This is the outdoor insulator of a 400 V, 361 A transformer terminal, built to the 1 kV pattern. Heights count from the top of the 6 mm steel cover, which has a 45 mm hole. An M20 stem runs through the middle and clamps the stack along its axis. Below the cover a second insulator offers a 45 mm socket from -8 to -22 mm. A rubber ring, 5 mm thick when squeezed and up to 80 mm across, lies on the cover. At 50 mm a 47 mm seal and a cap follow. Rain and dirt must not bridge stem and cover. Production is 1,800 a year.

Porcelain stands sun, rain and hot oil, and it is strong in compression, which is how the stem loads it. I have it turned from a leather-hard blank, then glazed and fired; a round shape needs no mould.

The spigot is 42 mm across, 1.5 mm clear of the hole all round, and reaches down to -20 mm. It enters the lower insulator by 12 mm, so no straight gap leads from stem to cover, and it stops 2 mm above the socket's floor.

The foot is 80 mm wide to cover the rubber ring. Above it the body narrows to 52 mm and widens again to an 80 mm shed, which is meant to keep a dry zone beneath. As drawn it doesn't: its underside falls 2 mm from the edge in to the waist, so rain that clings to the edge runs inward. Before the part is made, the underside's inner corner must go up from 34 to 38 mm, so that it falls 2 mm outward and the water drips off at the edge. The way over the surface from top to foot is about 72 mm as drawn, and about 75 mm with that change.

The bore is 22 mm, 1 mm clear of the stem. Rounded edges help the glaze to cover and the corners to survive.

The part in CadQuery (millimetres):

```python
"""LV porcelain."""

import cadquery as cq

LV = dict(stem=20, hole=45, foot_r=40, foot_z=17, waist_r=26, cap_r=23.5, top=50)
LV_SEAT = 5
LV_WAIST_Z = 29
LV_SHED_Z = 39
LV_SPIGOT = 20


def outline(corners):
    """A closed sketch through corners (u, v); a third number is that corner's radius."""
    points = [corner[:2] for corner in corners]
    sketch = cq.Sketch().polygon(points + points[:1])
    for u, v, radius in (corner for corner in corners if len(corner) == 3):
        sketch = sketch.reset().vertices(cq.selectors.NearestToPointSelector((u, v, 0))).fillet(radius)
    return sketch.reset()


size = LV

bore, spigot, foot, waist, top = size["stem"] / 2 + 1, size["hole"] / 2 - 1.5, size["foot_r"], size["waist_r"], size["top"]
profile = outline([(bore, -LV_SPIGOT), (spigot, -LV_SPIGOT, 1), (spigot, LV_SEAT), (foot, LV_SEAT, 1), (foot, size["foot_z"], 5), (waist, LV_WAIST_Z - 1, 3),
                   (waist, LV_WAIST_Z + 5, 2), (foot, LV_SHED_Z - 3, 3), (foot, LV_SHED_Z + 3, 3), (size["cap_r"], top - 1.5, 1.5),
                   (size["cap_r"], top), (bore, top)])

result = cq.Workplane("XZ").placeSketch(profile).revolve(360, (0, 0, 0), (0, 1, 0))
```
